A bucket wheel turns on the left of a digging boom. Its buckets are open toward the axis. A fixed part inside the wheel must keep the soil in while they rise and then lead it sideways onto the boom's belt.

From the wheel's axis and the boom's side plate outward:
- Wheel bore: 144 mm, from 6 to 38 mm out; bucket openings from 12 to 34 mm.
- The side plate is cut away for the soil above 32 mm over the axis, from 30 mm ahead of it rearward.
- Three M4 threads, ahead of and above the axis: (45, 26), (37, −37) and (−26, −45).
- A 56 mm hub turns at the outer end; its bearing must stay clean.
- The belt's tail axle ends 45 mm ahead, 8 mm out. Its tension screw, 3 mm out, is turned from the front and bears on the bearing's plate, with 8 mm of felt pads round it there.
- The bearing's plate stands 10 mm out, from 25 mm ahead of the axis to 20 mm behind it, and is 44 mm high.
- The digging motor's end, 33 mm across, stands 22 mm out, 39 mm behind the axis, in a 55 mm felt collar 4 mm thick.
- The boom slopes 35 degrees down while digging.
- Abrasive sand, with stones up to 11.5 mm.
- Two a year.

This part is a seal, a slide and a cover in one, with hollows that no cutter reaches, so it is laser-sintered in PA12. Most walls are 3 mm, those of the well and the slanted step about 2 mm, and the floor under the felt 1.5 mm.

The body is a 140 mm drum, 36 mm deep. On the side where buckets rise, a land stands out to 71.4 mm radius, 0.6 mm from the wheel. Sand would wear the nylon there, so a 1 mm recess with a hook slot at each end takes a steel strip, rolled to the same 71.4 mm outside. Simply screwed together, the wheel could rub on it: sintering can put each of the two radii out by 0.2 mm, the 4.5 mm screw holes let the drum shift by 0.25 mm, and the wheel, held on its hub by M5 screws in 5.5 mm holes with no spigot, can sit off centre by another 0.25 mm, 0.9 mm in all against a gap of 0.6 mm. A gap drawn at 0.9 mm would clear all this, but could open to 1.8 mm and let sand run out of the buckets. So the drum is centred to 0.05 mm with a gauge on the shaft before its screws are tightened, and the wheel's bore is centred on its hub in the same way. That leaves 0.4 mm for the two radii and 0.1 mm for the centring, 0.5 mm in all. A gap of 0.3 mm would still rub by up to 0.2 mm; the 0.6 mm comes out between 0.1 and 1.1 mm, and nothing needs dressing. Where it is widest, some sand trickles out and falls back into the cut.

The slide has a ramp at 40 degrees and a slanted front wall. Their valley falls about 50 degrees with the boom 35 degrees down, steep enough for dry sand. Behind it the drum steps in to 60 mm radius, so that late stones drop back instead of wedging.

A walled well keeps the axle's opening apart from the bearing, and a 4 mm hole lets a key reach the tension screw. The screw leaves the well through an 8.5 by 5.5 mm opening in its rear wall, which the felt pads shut, squeezed by 1 mm; a rubber plug shuts the key hole. Without pads and plug, sand would reach the bearing. Round the hub is a 66 mm seat for a felt ring.

The part in CadQuery (millimetres):

```python
"""Left chute. From the wheel's axis x runs rearward along the boom and y up, square to it.
z runs outward from the boom's middle plane: the outer face of its side plate, the cheek, is at z = 34."""

import math
import cadquery as cq


def polar(r, angle, about=(0, 0)):
    return (about[0] + r * math.cos(math.radians(angle)), about[1] + r * math.sin(math.radians(angle)))


CLEAR = {3: 3.4, 4: 4.5, 5: 5.5, 6: 6.6, 8: 9}  # ISO 273 medium
KEY_HOLE = 4
CHEEK_OUT = 34
JACK_Z = 37
BOOM_H = 32
CHUTE_R, CHUTE_OUT, CHUTE_WALL, CHUTE_RISE = 70, 70, 3, 40  # fixed ring and chute inside each wheel
CHUTE_U = (-30, 4)  # the front wall at the cheek and at the outer end: its valley with the ramp falls 50 degrees while digging
CHUTE_RELIEF = (60, (46, 50), (-120, 75))  # radius, slanted step and angles: late stones drop through here into the empty buckets
SEAL_STRIP, STRIP_T, STRIP_GAP = (117, 231, (41, 70)), 1, 0.6  # the stainless floor of the rising buckets: angles and edges; thickness; gap to the wheel, enough for both radii's errors once drum and wheel are centred
STRIP_HOOK = (3, 6)  # each end hooks into the chute: how far beyond the arc, and how deep
AXLE_WELL, WELL_WALL = (-34, 8.5, 42.7), 2  # it walls the tail axle's slot and the key hole off from the bearing: end, half width, roof
CHUTE_SCREWS, CHUTE_SEAT, CHUTE_SHIFT = [polar(52, a) for a in (150, 225, 300)], 65, 3.5  # it goes on so far above its place
FELT = (56, 66, 4)
RING_R = (72, 87)
STRIP_R = RING_R[0] - STRIP_GAP - STRIP_T / 2
STRIP_ENDS = [(cq.Plane((0, 0, 0), (*polar(1, angle), 0), (0, 0, 1)), way) for angle, way in zip(SEAL_STRIP, (-1, 1))]


def prism(outline, z0, z1, plane="XY"):
    return cq.Workplane(plane).workplane(offset=z0).polyline(outline).close().extrude(z1 - z0)


def block(x0, x1, y0, y1, z0, z1):
    return prism([(x0, y0), (x1, y0), (x1, y1), (x0, y1)], z0, z1)


def discs(d, z0, z1, at=((0, 0),), plane="XY"):
    return cq.Workplane(plane).workplane(offset=z0).pushPoints(at).circle(d / 2).extrude(z1 - z0)


def sweep_of(section, a0, a1):
    """Revolves (radius, z) points about z from one angle to another."""
    return (
        cq.Workplane("XZ")
        .polyline(section)
        .close()
        .revolve(a1 - a0, (0, 0, 0), (0, 1, 0))
        .rotate((0, 0, 0), (0, 0, 1), a0)
    )


def band(r0, r1, z0, z1):
    return [(r0, z0), (r1, z0), (r1, z1), (r0, z1)]


def make_dig_chute():
    """Shuts the buckets from inside while they rise, leads the soil onto the belt from 50 degrees before the top, and covers the bearing and the motor's end."""
    # Its rims are bedded on the cheek in silicone, which isn't drawn
    depth, (relief, (low, high), span) = CHUTE_OUT - CHEEK_OUT, CHUTE_RELIEF

    def funnel(wall):
        v = BOOM_H - wall / math.cos(math.radians(CHUTE_RISE))
        u = [u - wall * math.hypot(depth, CHUTE_U[1] - CHUTE_U[0]) / depth for u in CHUTE_U]
        ramp = prism([(v, CHEEK_OUT), (v + depth * math.tan(math.radians(CHUTE_RISE)), CHUTE_OUT), (2 * CHUTE_R, CHUTE_OUT), (2 * CHUTE_R, CHEEK_OUT)], -CHUTE_R, CHUTE_R + 1, "YZ")
        front = prism([(u[0], CHEEK_OUT), (u[1], CHUTE_OUT), (2 * CHUTE_R, CHUTE_OUT), (2 * CHUTE_R, CHEEK_OUT)], -2 * CHUTE_R, 0, "XZ")
        return ramp.intersect(front)

    def stone_way(wall):
        step = 0.6 * wall
        return sweep_of([(CHUTE_R + 1, low - step), (CHUTE_R, low - step), (relief - wall, high - step), (relief - wall, CHUTE_OUT), (CHUTE_R + 1, CHUTE_OUT)], span[0] - wall, span[1] + wall)

    (a0, a1, edges), (reach, deep), (end, half, roof) = SEAL_STRIP, STRIP_HOOK, AXLE_WELL
    face, bed = STRIP_R + STRIP_T / 2, STRIP_R - STRIP_T / 2

    room = (
        discs(2 * (CHUTE_R - CHUTE_WALL), CHEEK_OUT, CHUTE_OUT - FELT[2] - 1.5)
        .cut(funnel(CHUTE_WALL))
        .cut(stone_way(CHUTE_WALL))
        .cut(block(-CHUTE_R, end + WELL_WALL, -half - WELL_WALL, half + WELL_WALL, CHEEK_OUT, roof + WELL_WALL))
    )
    for plane, way in STRIP_ENDS:
        room = room.cut(discs(8, CHEEK_OUT, CHUTE_OUT, [(face - deep, way * reach)], plane))

    chute = (
        discs(2 * CHUTE_R, CHEEK_OUT, CHUTE_OUT)
        .union(sweep_of(band(CHUTE_R - 1, face, *edges), span[1], 360 + span[0]))  # the strip lies flush in this land
        .cut(sweep_of(band(bed, face + 1, *edges), a0, a1))
    )
    for plane, way in STRIP_ENDS:
        near, far = (way * (reach + s * (STRIP_T / 2 + 0.3)) for s in (-1, 1))
        chute = chute.cut(prism([(bed, 0), (bed, near - way), (bed - 1, near), (face - deep - 0.5, near), (face - deep - 0.5, far), (face + 1, far), (face + 1, 0)], *edges, plane))

    return (
        chute.cut(funnel(0))
        .cut(stone_way(0))
        .cut(room)
        .union(discs(12, CHEEK_OUT, CHUTE_OUT, CHUTE_SCREWS))
        .cut(discs(CLEAR[4], CHEEK_OUT, CHUTE_OUT, CHUTE_SCREWS))
        .cut(discs(8, CHUTE_SEAT, CHUTE_OUT, CHUTE_SCREWS))
        .cut(discs(FELT[0] + 2, CHEEK_OUT, CHUTE_OUT))
        .cut(discs(FELT[1], CHUTE_OUT - FELT[2], CHUTE_OUT))
        .cut(block(CHUTE_WALL + 1 - CHUTE_R, end, -half, half, CHEEK_OUT, roof))
        .cut(block(end, end + WELL_WALL, -2.5 - CHUTE_SHIFT, 2.5, CHEEK_OUT, JACK_Z + 2.5))  # for the jack screw
        .cut(discs(KEY_HOLE, -CHUTE_R - 1, end, [(0, JACK_Z)], "YZ"))
    )


result = make_dig_chute()
```
